A scrubbing roller in a window cleaning robot is driven 1:1 by a small gearmotor beside it, through a 2GT belt 110 mm long and 6 mm wide, and this pulley sits on both shafts. The shafts are 35 mm apart and 3.97 mm thick, each with a flat 1.5 mm from its centre; the belt's middle runs 4 mm from the pulley's end on either shaft, and the pulley on the motor may be mounted the other way round. It turns at 200 rpm with 0.1 N m, at most 0.35 N m, in a dry space, and 120,000 are needed a year.

Two straight runs use 70 mm of the belt. The remaining 40 mm wraps half of each pulley, so a whole pulley has 20 teeth at 2 mm pitch. At the peak torque the belt pulls with 0.35 N m / 6.37 mm, or 55 N, which is modest for moulded acetal teeth. Plain arcs for the grooves between them would have sharp edges and mouths 1.2 mm wide, where the 2GT profile has about 1.5 mm, and they would chafe the roots of the belt's teeth. I therefore round both edges of each groove to 0.15 mm, which also widens the mouths to 1.5 mm.

I give the pulley one flange only, 14.8 mm across and 0.9 mm thick. With the second pulley turned round, the two flanges stand on opposite sides of the belt and keep it in place between them. The same piece then serves both shafts, and the mould parts at the flange and opens straight, without slides.

The pulley is 8 mm long, which leaves 0.1 mm between flange and belt. Its bore is 3.93 mm with a flat, a light press on the shaft, and is chamfered at both ends because it goes on either way.

The part in FreeCAD (millimetres):

```python
"""Pulley."""

import FreeCAD as App
import Part
from FreeCAD import Vector

JOURNAL_D = 3.97
SHAFT_FLAT = 1.5
PULLEY_TEETH, PULLEY_D, PULLEY_L, PULLEY_FLANGE = 20, 12.2, 8, 0.9  # for a 2GT belt
GROOVE_EDGE_R = 0.15  # spares the roots of the belt's teeth


def keyed(d, flat, z0, z1):
    """A round bar with a flat toward +X."""
    bar = Part.makeCylinder(d / 2, z1 - z0, Vector(0, 0, z0))
    return bar.cut(Part.makeBox(d, d, z1 - z0, Vector(flat, -d / 2, z0)))


def lead_in(d, z, way, size=0.4):
    """The chamfer at the mouth of a bore that goes from z along way."""
    return Part.makeCone(d / 2 + size, d / 2 - 0.1, size + 0.1, Vector(0, 0, z), Vector(0, 0, way))


def make_pulley():
    height = PULLEY_L - PULLEY_FLANGE
    p = Part.makeCylinder(PULLEY_D / 2, height, Vector(0, 0, PULLEY_FLANGE))
    groove = Part.makeCylinder(0.6, height, Vector(PULLEY_D / 2 - 0.15, 0, PULLEY_FLANGE))
    p = p.cut([groove.rotated(Vector(0, 0, 0), Vector(0, 0, 1), i * 360 / PULLEY_TEETH) for i in range(PULLEY_TEETH)])
    p = p.Solids[0]
    # the only straight edges are those between the grooves and the rim
    p = p.makeFillet(GROOVE_EDGE_R, [e for e in p.Edges if isinstance(e.Curve, (Part.Line, Part.LineSegment))])
    p = p.fuse(Part.makeCylinder((PULLEY_D + 2.6) / 2, PULLEY_FLANGE)).removeSplitter()
    for tool in (keyed(JOURNAL_D - 0.04, SHAFT_FLAT - 0.02, 0, PULLEY_L), lead_in(JOURNAL_D, 0, 1, 0.3), lead_in(JOURNAL_D, PULLEY_L, -1, 0.3)):
        p = p.cut(tool)
    return p.removeSplitter()


result = make_pulley()
Part.show(result)
```
